On the aisle end of a pallet cart, an emergency stop button must sit deep enough that the buffers meet an obstacle first. The button mounts in a standard 22 mm panel hole, and its 40 mm head rises 39 mm above its seat. The cart's end panel is 5 mm thick and has a 46 mm hole for the head; the buffers stand 22 mm out from its outer face. Your part holds the button behind that hole, on the button's axis, and joins the panel's inner face. A side wall begins 47 mm to one side of the axis, and a key switch's nut 44 mm below it. Allow for a 500 N blow on the button. With two on each cart, 600 are needed a year.

A head 39 mm high has to end less than 22 mm outside the panel, so its seat must lie more than 17 mm behind the panel's outer face. I set it 20 mm back, which leaves the head 3 mm behind the buffers. With 5 mm of panel, the legs are 15 mm high from the seat.

A folded channel does this in one piece of 3 mm S235: laser cut, bent twice and welded to the panel by its legs. It is 60 mm wide and 56 mm high, and the legs leave 54 mm inside for the 40 mm head.

The 22.5 mm hole leaves 33.5 mm of section. A 500 N blow over the 57 mm between the legs' middles bends it by 7.1 N m, about 140 MPa, so the seat doesn't yield.

The model, in build123d:

```python
"""Stop bracket. The button seats on z = 0; the legs stand on the inside of the rear panel."""

from build123d import *

UNDER = (Align.CENTER, Align.CENTER, Align.MAX)
END_T = 5
PANEL_HOLE = 22.5
STOP_RECESS = 20
BRACKET_W, BRACKET_H, BRACKET_T = 60, 56, 3


def drill(d, depth):
    """A hole down from each current location."""
    Cylinder(d / 2, depth, align=UNDER, mode=Mode.SUBTRACT)


def folded(plane, t, *corners, radius=None):
    """The section of a bent sheet, of inside radius t if none is given. The corners trace one face; the metal lies to their left."""
    points, radius = [Vector(p) for p in corners], radius or t
    ways = [(b - a).normalized() for a, b in zip(points, points[1:])]
    lefts = [Vector(-w.Y, w.X) * t for w in ways]
    others = [points[0] + lefts[0], *(p + (a + b) / (1 + a.dot(b) / t**2) for p, a, b in zip(points[1:], lefts, lefts[1:])), points[-1] + lefts[-1]]
    with BuildSketch(plane) as section:
        with BuildLine():
            Polyline(points + others[::-1], close=True)
        make_face()
        for p, q, a, b in zip(points[1:], others[1:], ways, ways[1:]):
            outer, inner = (p, q) if a.cross(b).Z > 0 else (q, p)
            fillet(section.vertices().sort_by_distance(outer)[0], radius + t)
            fillet(section.vertices().sort_by_distance(inner)[0], radius)
    return section.sketch


half, rise = BRACKET_W / 2, STOP_RECESS - END_T
with BuildPart() as bracket:
    extrude(folded(Plane.XZ, BRACKET_T, (-half, rise), (-half, -BRACKET_T), (half, -BRACKET_T), (half, rise)), amount=BRACKET_H / 2, both=True)
    drill(PANEL_HOLE, BRACKET_T)

result = bracket.part
```
